Two wire bundles, 3.6 and 2.9 mm thick, enter a robot's wrist along its bend axis, twist there by 110° each way, and must be anchored before they turn back to the plugs of the last motor. Taking the bend axis and the wrist's mid-plane as datum, the anchor's pad is 27.5 mm behind the axis, with two M3 threads 14 mm towards the cable side and 4.5 mm above and below; the motor's flank is 20 mm out on that side, and its two plugs, 22.4 mm over both, sit in it 10 mm behind the axis. The anchor has to go in through a 61 mm hole on the bend axis, and 600 a year are needed.

The only free place is the thin space beside the motor, so the bracket is a flat angle: a 14 mm foot on the pad and a 48 mm leg that lies 2 mm off the motor's flank. It is laser-cut from 2 mm S355 and bent once.

The leg would cover the plugs, so it has a 13 × 28 mm window over them, in a frame 35 mm wide. With a 3 mm sidestep that size still passes through the 61 mm hole.

Beyond the window two slots take the ties that hold the bundles as they arrive. Notches in the outer edges take a second pair, where the bundles turn back. The twist so ends at the first ties and does not reach the plugs.

The foot is 18 mm wide, enough for two M3 screws 9 mm apart, which keep the bracket from turning.

The part in CadQuery (millimetres):

```python
"""Wrist cable bracket.

The origin is the bend's outer corner, 27.5 mm behind the bend axis and 24 mm from the mid-plane on the cable side. X points to the mid-plane, Z forward.
"""

import math
import cadquery as cq

CLEAR = {3: 3.4, 4: 4.5, 5: 5.5, 8: 9}
SHEET = 2
TIE_NOTCH = 2
FOOT_W, FOOT_L, FOOT_HOLES, FOOT_SCREWS = 18, 14, 10, [(0, -4.5), (0, 4.5)]     # the foot; its screws lie FOOT_HOLES from the bend's outer corner
WRIST_WINDOW = (17.5, 13, 28)                                   # window in the leg, over the motor's plugs: its middle from the bend's outer corner, length, width
WRIST_TIE, LEAD_TIE, WRIST_SLOTS = 42, 38, 7                    # the bundles are tied between its two slots, and on their way back outside them


def oblong(w, h, r, y=0, z=0):
    """A plate with rounded corners in the upright, w along Y and h along Z."""
    return cq.Workplane("YZ").center(y, z).rect(w, h).extrude(SHEET).edges("|X").fillet(r)


def tie_notches(z, width):
    """Notches in both edges of the upright, which keep a cable tie in its place."""
    notch = oblong(6, 5, 1, width / 2 - TIE_NOTCH + 3, z)
    return notch.union(notch.mirror("XZ"))


def bend(width):
    """The quarter bend between the two legs."""
    outer, inner = 2 * SHEET * (1 - math.sqrt(0.5)), SHEET * (2 - math.sqrt(0.5))
    return (
        cq.Workplane("XZ")
        .moveTo(2 * SHEET, 0)
        .threePointArc((outer, outer), (0, 2 * SHEET))
        .lineTo(SHEET, 2 * SHEET)
        .threePointArc((inner, inner), (2 * SHEET, SHEET))
        .close()
        .extrude(width / 2, both=True)
    )


def bracket_foot():
    holes = (
        cq.Workplane("XY")
        .pushPoints([(FOOT_HOLES, y) for _, y in FOOT_SCREWS])
        .circle(CLEAR[3] / 2)
        .extrude(SHEET)
    )
    return (
        cq.Workplane("XY")
        .center(FOOT_L / 2 + SHEET, 0)
        .rect(FOOT_L - 2 * SHEET, FOOT_W)
        .extrude(SHEET)
        .edges("|Z and >X")
        .fillet(4)
        .cut(holes)
    )


def wrist_upright():
    """The foot lies behind the last motor, the upright along its flank on the cable side."""
    (z, length, width), frame = WRIST_WINDOW, 3.5
    start, end, across = z - length / 2 - frame, WRIST_TIE + 6, width + 2 * frame
    neck = cq.Workplane("YZ").center(0, 2 * SHEET + start / 2).rect(FOOT_W, start).extrude(SHEET)
    slots = (
        cq.Workplane("YZ")
        .pushPoints([(side * WRIST_SLOTS, (WRIST_TIE + LEAD_TIE) / 2) for side in (-1, 1)])
        .slot2D(WRIST_TIE - LEAD_TIE + 6, 2.5, 90)
        .extrude(SHEET)
    )
    return (
        oblong(across, end - start, 3, 0, (start + end) / 2)
        .union(neck)
        .cut(oblong(width, length, 1.5, 0, z))
        .cut(slots)
        .cut(tie_notches(LEAD_TIE, across))
    )


result = bracket_foot().union(bend(FOOT_W)).union(wrist_upright())
```
